- Carries a satellite receiver (35 g) and a compass (6 g) in the bow of a survey boat, above its radio.
- Datum: x from the centreline, y forward from a line 9 mm aft of the stern, z up from the seam between hull and deck; shelf underside at z −39.
- Hull inside at that height: x ±127 at y 534, ±100 at y 606, ±55 at y 678. Its sides flare outward by 12° going up. A bulkhead face stands at y 534. The shelf is bonded to both.
- Receiver: 56 × 44 mm, centred at y 622, two M3 screws at x ±32.
- Compass: 24 × 24 mm, centred at y 660, two M3 screws at x ±16. No magnetic material near it.
- Each screw reaches 4 mm into the shelf.
- The radio, 80 × 48 mm over its lugs, is lowered past the shelf to its seat below, centred at y 569.
- Warm, damp air; wave slap.
- 120 a year.

With only 41 g to carry, the screws set the thickness: 4 mm of ABS takes a threaded insert 4 mm long, which is all that the screws reach. ABS is non-magnetic, bonds well and is easily routed, so the outline and all holes come from one flat sheet. It must not be cut by laser, which melts the edge and drives off hydrogen cyanide.

The outline follows the hull with about 0.06 mm to spare at the underside, and runs 144 mm forward from the bulkhead. The edge is cut square and the hull flares, so the gap opens to 0.9 mm at the top, and the glue must fill it. That long glued edge supports the shelf on three sides, and it needs no brackets.

A window of 92 × 54 mm lets the radio down with 6 mm to spare at each end and 3 mm at each side. It ends at y 596, 4 mm short of the receiver. Two more windows, 42 × 54 mm, lighten the sheet at the sides, with 8 mm webs between them and the middle one.

The model, in FreeCAD:

```python
"""Fore shelf. Its underside is at z = 0 here, which is z -39 in the boat; x and y are the boat's."""

import math
import FreeCAD as App
import Part
from FreeCAD import Vector


def tan(degrees):
    return math.tan(math.radians(degrees))


SIDES = (-1, 1)  # port, starboard
WALL = 2
HALF_BEAM, BOW, NOSE_HALF = 194, 721, 30  # the seam's outline
SHEER_START, SHEER_TURN = 170, (126.5, 570)  # the side is straight to the first, then two tangent arcs
HULL_DRAFT = 12
BULKHEAD_T = 10
FORE_BULKHEAD_Y = 524
SHELF_Z, SHELF_T, SHELF_L = -39, 4, 144
RADIO_Y, RADIO_WINDOW = 569, (92, 54)
ON_SHELF = SHELF_Z + SHELF_T
MODULES = {"receiver": ((0, 622, ON_SHELF), (56, 44, 14), 4),  # place, size, sockets
           "compass": ((0, 660, ON_SHELF), (24, 24, 8), 1)}
SHELF_MODULES = ("receiver", "compass")


def seam_arcs():
    """Centre and radius of the two starboard arcs, aft one first."""
    turn = Vector(*SHEER_TURN, 0)
    dx, dy = HALF_BEAM - turn.x, turn.y - SHEER_START
    waist_r = (dx ** 2 + dy ** 2) / (2 * dx)
    waist = Vector(HALF_BEAM - waist_r, SHEER_START, 0)
    inward = (waist - turn) * (1 / waist_r)
    chord = Vector(NOSE_HALF, BOW, 0) - turn
    nose_r = chord.dot(chord) / (2 * chord.dot(inward))
    return (waist, waist_r), (turn + inward * nose_r, nose_r)


def side_point(side, centre, radius, y):
    return Vector(side * (centre.x + math.sqrt(radius ** 2 - (y - centre.y) ** 2)), y, 0)


def side_arc(side, centre, radius, y1, y2):
    points = [side_point(side, centre, radius, y) for y in (y1, (y1 + y2) / 2, y2)]
    return Part.Arc(*points).toShape()


def module_screws(name):
    (x, y, _), (length, _, _), _ = MODULES[name]
    return [(x + side * (length / 2 + 4), y) for side in SIDES]


def window(x, y, length, width, radius):
    box = Part.makeBox(length, width, SHELF_T + 2, Vector(x - length / 2, y - width / 2, -1))
    return box.makeFillet(radius, [e for e in box.Edges if e.BoundBox.ZLength > 1])


aft = FORE_BULKHEAD_Y + BULKHEAD_T
fore = aft + SHELF_L
inset = WALL + 0.1 - SHELF_Z * tan(HULL_DRAFT)
(waist, waist_r), (nose, nose_r) = seam_arcs()
turn_y = SHEER_TURN[1] - inset * (SHEER_TURN[1] - waist.y) / waist_r
waist_r -= inset
nose_r -= inset

outline = Part.Wire([
    Part.makeLine(side_point(-1, waist, waist_r, aft), side_point(1, waist, waist_r, aft)),
    side_arc(1, waist, waist_r, aft, turn_y),
    side_arc(1, nose, nose_r, turn_y, fore),
    Part.makeLine(side_point(1, nose, nose_r, fore), side_point(-1, nose, nose_r, fore)),
    side_arc(-1, nose, nose_r, fore, turn_y),
    side_arc(-1, waist, waist_r, turn_y, aft),
])
shelf = Part.Face(outline).extrude(Vector(0, 0, SHELF_T))

cuts = [Part.makeCylinder(4 / 2, SHELF_T + 2, Vector(x, y, -1))  # for M3 inserts
        for name in SHELF_MODULES for x, y in module_screws(name)]
# the radio goes down through the middle window; the others lighten it
cuts.append(window(0, RADIO_Y, *RADIO_WINDOW, 5))
for side in SIDES:
    cuts.append(window(side * 150 / 2, RADIO_Y, 42, RADIO_WINDOW[1], 8))

result = shelf.cut(cuts)
Part.show(result)
```
